A spraying drone weighs its liquid tank on four load cells, which sit on two box rails. This part fixes one cell to its rail. The rail may not be drilled here, because leads run inside it.

Datum: middle of the rail's top face, under the cell.
- Rail: 25 mm wide, 50 mm high, 2 mm wall.
- Cell base: 7 mm thick, flat on the rail, with two 4.5 mm holes 16.5 mm to either side of the datum, for M4 x 16 screws.
- The tank's weight, about 105 N per cell, goes straight into the rail. The cell must not slide or twist when the tank nudges it.
- Room: the tank's side can come within 21 mm of the datum; hoses pass 58 mm below it; along the rail there are 18 mm each way.
- Wet with farm chemicals.
- 1,200 a year.

With no holes allowed in the rail, the part has to grip it from outside, so I make it a stirrup that goes under the rail and up both sides. The cell's own screws pull it tight. The legs stop 0.5 mm below the rail's top, so the screws clamp the rail between cell and stirrup and never close on the legs.

The section is constant, so it is an extrusion in 6061-T6, sawn 28 mm long, tapped in both legs and anodised against the spray. The legs and floor are 4 mm thick. Toward the top each leg widens to 7.9 mm, which leaves about 2 mm of metal on each side of the M4 thread. The screws engage 16 - 7 - 0.5 = 8.5 mm, about twice their diameter. The widest point is 20.5 mm from the middle, just inside the tank's closest position, and the floor ends 54 mm down, above the hoses.

CAD program (CadQuery, mm):

```python
"""Cell saddle."""

import math
import cadquery as cq

SIDES = (1, -1)
PITCH = {3: 0.5, 4: 0.7, 5: 0.8, 6: 1, 8: 1.25}
CLAMP_GAP = 0.5
RAIL_W = 25
RAIL_H = 50
CELL_SCREW = 16.5
SADDLE_W = 28


def tan(degrees):
    return math.tan(math.radians(degrees))


def across(half):
    """An outline that is symmetric about u = 0, from its one half."""
    return half + [(-u, v) for u, v in half[::-1]]


def tap(d, depth):
    """A blind tapped hole: the thread at its major diameter, and the pilot three pitches deeper."""
    core, bottom = (d - PITCH[d]) / 2, depth + 3 * PITCH[d]
    return (
        cq.Workplane("XY")
        .polyline([(0, 0), (d / 2, 0), (d / 2, -depth), (core, -depth), (core, -bottom), (0, -bottom - core / tan(59))])
        .close()
        .revolve(360, (0, 0, 0), (0, 1, 0))
    )


def saddle_section():
    """A stirrup round the rail, y up from the rail's top."""
    inner, outer = RAIL_W / 2 + 0.1, CELL_SCREW + 4
    return across([(inner + 4, -RAIL_H - 4), (inner + 4, -22), (outer, -18), (outer, -CLAMP_GAP), (inner, -CLAMP_GAP), (inner, -RAIL_H)])


saddle = (
    cq.Workplane("XY")
    .polyline(saddle_section())
    .close()
    .extrude(SADDLE_W / 2, both=True)
    .edges("|Z")
    .edges("<Y")
    .fillet(4)
)
for s in SIDES:
    saddle = saddle.cut(tap(4, 11).translate((s * CELL_SCREW, -CLAMP_GAP, 0)))

result = saddle
```
